- One of twelve coils in a 42 mm long servo stator; four in series make a phase.
- It sits on a tooth 13.5 wide with 0.25 liners on both flanks and a 4.5 mm insulator at each end, edges R2.
- Radial room in the slot: 47.3 to 61.5 from the axis, measured along the slot's middle, 15° from the tooth's. Both limits are flat faces square to that line. The next tooth stands 30° away with the same coil.
- A winding needle 2.8 across must still pass between the two when both are full.
- End height: 11 mm beyond the iron.
- Both ends leave rearward through a ring whose far face lies 13 mm beyond the iron.
- Needed: 160 turns a phase, under 0.5 ohm cold. 7.4 A lasting, 25 A peak, 600 V link.
- 120,000 a year.

160 turns over four coils is 40 each. I use enamelled copper wire of 1.1 mm, 1.18 over the enamel, wound directly on the tooth and set in resin.

The slot narrows toward the bore, so five equal layers of 8 would leave a lane under 2 mm there, too narrow for the needle. I step them: 11, 10, 8, 8 and 3 turns, at a pitch of 1.2 mm. The short layers stay near the slot's floor. The narrowest lane between two full coils is 3.4 mm, so the needle passes with 0.3 mm on each side.

Five layers on the insulator reach 10.5 mm beyond the iron, inside the 11 allowed. An average turn is about 142 mm, so a phase holds 160 × 0.142 = 22.7 m. At 0.95 mm² that is 0.42 ohm. Lasting current is 7.8 A/mm².

Both tails run 14.5 mm past the iron, 1.5 mm clear of the ring for welding.

CAD program (CadQuery, mm):

```python
"""Stator coil. Forty turns round a tooth that stands along z; both tails point to -x, the rear. The x axis is the motor's axis, and x = 0 the middle of the iron."""

import cadquery as cq

SHEET_T, SHEETS = 0.5, 84  # the die adds or drops sheets until the pressed stack gauges 42 +-0.25
CORE_L = SHEETS * SHEET_T
TOOTH_W = 13.5
LINER_T = 0.25
CAP_T = 4.5
WIRE_D = 1.18
WIRE_PITCH = 1.2
WIRE_BEND = 2.5
COIL_TAIL = 35.5
LAYERS, COIL_OUTER = (11, 10, 8, 8, 3), 60.8  # turns in each layer, stepped back to leave a lane of 3.4 for a needle of 2.8; radius of the first turn
COIL_SIDE = TOOTH_W / 2 + LINER_T + WIRE_D / 2
COIL_END = CORE_L / 2 + CAP_T + WIRE_D / 2


def winding():
    """The wire's way round a tooth as straights (start, end). It moves on to the next turn in the two front bends, and to the next layer at the rear."""
    z, start, runs = COIL_OUTER, -COIL_TAIL, []
    for layer, turns in enumerate(LAYERS):
        end, side, radius = (size + layer * WIRE_PITCH for size in (COIL_END, COIL_SIDE, WIRE_BEND))
        x, y, step = end - radius, side - radius, WIRE_PITCH if layer % 2 else -WIRE_PITCH
        for turn in range(turns):
            climb = WIRE_PITCH if turn == turns - 1 else 0
            runs += [((start, -side, z), (x, -side, z)), ((end, -y, z + step / 2), (end, y, z + step / 2))]
            z, start = z + step, -x
            runs += [((x, side, z), (-x, side, z)), ((-end, y, z), (-end, -y - climb, z))]
    return [*runs[:-2], ((x, side, z), (-COIL_TAIL, side, z))]


def bends():
    """Radius and pitch of the quarter bend after each straight."""
    return [(abs(b[0] - a[0]), round(4 * (b[2] - a[2]), 2)) for (_, a), (b, _) in zip(winding(), winding()[1:])]


def disc(point, direction):
    """The wire's cross-section at a point."""
    plane = cq.Plane(origin=point, xDir=(0, 0, 1), normal=direction)
    return cq.Face.makeFromWires(cq.Workplane(plane).circle(WIRE_D / 2).val())


def helix(pitch, radius):
    """A quarter turn, drawn large and scaled down so that its fitted curve ends true."""
    large = 1000
    turn = cq.Wire.makeHelix(large * abs(pitch), large * abs(pitch) / 4, large * radius, lefthand=pitch < 0)
    return turn.scale(1 / large)


def sides(solid):
    """The faces of a length of wire without its flat ends."""
    return [face for face in solid.Faces() if face.geomType() != "PLANE"]


runs = [(cq.Vector(*start), cq.Vector(*end)) for start, end in winding()]
rims = [[disc(point, end - start) for point in (start, end)] for start, end in runs]
skin = [rims[0][0], rims[-1][1]]
for (start, end), rim in zip(runs, rims):
    skin += sides(cq.Solid.extrudeLinear(rim[0], end - start))
for (start, end), rim, (radius, pitch) in zip(runs, rims, bends()):
    outward = (end - start).normalized().cross(cq.Vector(0, 0, 1))
    centre = cq.Plane(origin=end - outward * radius, xDir=outward, normal=(0, 0, -1 if pitch < 0 else 1))
    arc = helix(pitch, radius) if pitch else cq.Edge.makeCircle(radius, angle1=0, angle2=90)
    skin += sides(cq.Solid.sweep(rim[1], arc.moved(cq.Location(centre)), isFrenet=True))

result = cq.Workplane(obj=cq.Solid.makeSolid(cq.Shell.makeShell(skin)))
```
